Two equal side plates hold and guard the camera at the nose of a racing quadcopter. Coordinates are x ahead of the craft's centre and height over the main deck's upper face, in mm.

- Main deck, 2 thick: a tab from x = 39 to 49 points out sideways through the plate and must locate it. Behind x = 33.9 the deck itself reaches out at least as far as the plate's outer face.
- Upper deck, 2 thick, underside at height 20, front edge at x = 45: it has a slot from x = 33.4 to 40.1, 3.2 wide. A screw at x = 35 pulls it down onto a pillar 20 high. The plate must end up clamped between the decks without rattle.
- Camera: M2 pivot screw at (60.5, 13.3). Some cameras take a second M2 screw 9.5 from it. The lens, 15 in diameter, reaches 21 from the pivot and tilts from 12.5° to 44.7° up.
- Cross posts: M3 screws at (69, 35.2) and (81, 8).
- Crashes come nose first. 2,000 a year, at low cost.

The outline follows from the lens. Its front edge swings about 22 mm from the pivot, so the plate's nose is a broad curve reaching x = 85.6, which keeps the lens nearly 3 mm inside at every tilt. Phenolic laminate 3 mm thick is routed to this shape without a mould.

The main deck's tab enters a slot whose upper edge is at height 0, so the plate rests on the tab. A tab of its own, 6.5 mm long, enters the upper deck and ends flush. Just ahead of it a land stands at 20.05 mm, 0.05 mm above the pillar. The screw pulls the deck onto that land and clamps the plate down on the lower tab.

The slot and the tab's roots have 1.5 mm drilled corners, so square edges seat. A curved slot of 9.5 mm radius takes a second camera screw. The large window and two slots remove mass.

The model, in build123d:

```python
"""Cage plate. Drawn flat: x as in the craft, y the height over the main plate."""

from build123d import *

M2_CLEAR, M3_CLEAR = 2.2, 3.2
CORNERS = [(-1, -1), (1, -1), (1, 1), (-1, 1)]  # signs of a rectangle's four corners
MAIN_T = 2.0
TOP_T = 2.0
CAGE_T = 3.0
STANDOFF_L = 20.0
TAB_PLAY = 0.1  # a side, between a tab and its slot
RELIEF_D, RELIEF_IN = 1.5, 0.2  # drilled corners of the tab slots, and at the tabs' roots
NOSE_X = 45.0
CAGE_REAR = 34.0
TOP_NIP = 0.05
MAIN_TAB, TOP_TAB = (39.0, 49.0), (33.5, 40.0)
PIVOT = (60.5, 13.3)
POSTS = [(69.0, 35.2), (81.0, 8.0)]
CAGE_FOOT = -5.8
CAGE_STEP = NOSE_X + 0.4
CAGE_FRONT = [(CAGE_REAR, CAGE_FOOT, 2), (53, CAGE_FOOT, 20), (84.4, 4.4, 4.5), (87.8, 25.2, 28), (69.6, 40.1, 5), (CAGE_STEP, STANDOFF_L + 1.6, 0.5)]
CAGE_BACK = [(28, STANDOFF_L, 1), (CAGE_REAR, 7.5, 25)]
CAGE_WINDOW = [(65.6, 6.5, 2), (79, 10.3, 1.5), (80.2, 22.3, 17), (70, 32.5, 2.5), (58.8, 23.9, 2), (66, 17.1, 9)]
CAGE_SLOTS = [((49.6, 21.0), (64, 31.5)), ((37, 11.4), (42, 11.4))]
CAGE_SLOT_W = 2.4
CAGE_HOLE = (40.3, 3.2)
TILT_SLOT_R, TILT_SLOT_FROM, TILT_SLOT_ARC = 9.5, 163.0, 87.0
EDGE = 0.3


def outline(corners):
    """A face through corners (x, y, radius), each rounded by its radius."""
    with BuildSketch() as shape:
        Polygon(*[corner[:2] for corner in corners], align=None)
        for x, y, radius in corners:
            if radius:
                fillet(shape.vertices().sort_by_distance((x, y, 0))[0], radius)
    return shape.sketch


def relief_points(x, y, length, width):
    return [(x + sx * (length / 2 - RELIEF_IN), y + sy * (width / 2 - RELIEF_IN)) for sx, sy in CORNERS]


def tab_slot(x, y, length, width):
    """A slot whose corners are drilled out, so that a square tab seats."""
    with BuildSketch() as slot:
        with Locations((x, y)):
            Rectangle(length, width)
        with Locations(*relief_points(x, y, length, width)):
            Circle(RELIEF_D / 2)
    return slot.sketch


CAGE_TAB_SLOT = (sum(MAIN_TAB) / 2, -MAIN_T / 2 - TAB_PLAY, MAIN_TAB[1] - MAIN_TAB[0] + 2 * TAB_PLAY, MAIN_T + 2 * TAB_PLAY)  # its upper edge rests on the tab
LAND_Z = STANDOFF_L + TOP_NIP
CAGE_RELIEFS = [(x + way * RELIEF_IN, z + RELIEF_IN) for x, z, way in ((TOP_TAB[0], STANDOFF_L, -1), (TOP_TAB[1], LAND_Z, 1), (CAGE_STEP, LAND_Z, -1))]


def cage_outline():
    top = STANDOFF_L + TOP_T
    tab = [(CAGE_STEP, LAND_Z, 0), (TOP_TAB[1], LAND_Z, 0), (TOP_TAB[1], top, EDGE), (TOP_TAB[0], top, EDGE), (TOP_TAB[0], STANDOFF_L, 0)]
    return outline(CAGE_FRONT + tab + CAGE_BACK)


with BuildPart() as plate:
    with BuildSketch():
        add(cage_outline())
        add(outline(CAGE_WINDOW), mode=Mode.SUBTRACT)
        add(tab_slot(*CAGE_TAB_SLOT), mode=Mode.SUBTRACT)
        for start, end in CAGE_SLOTS:
            SlotCenterPoint((Vector(start) + Vector(end)) / 2, end, CAGE_SLOT_W, mode=Mode.SUBTRACT)
        SlotArc(Edge.make_circle(TILT_SLOT_R, Plane(origin=PIVOT), TILT_SLOT_FROM, TILT_SLOT_FROM + TILT_SLOT_ARC), M2_CLEAR, mode=Mode.SUBTRACT)
    extrude(amount=CAGE_T)
    with Locations(*POSTS, CAGE_HOLE):
        Hole(M3_CLEAR / 2)
    with Locations(PIVOT):
        Hole(M2_CLEAR / 2)
    with Locations(*CAGE_RELIEFS):
        Hole(RELIEF_D / 2)

result = plate.part
```
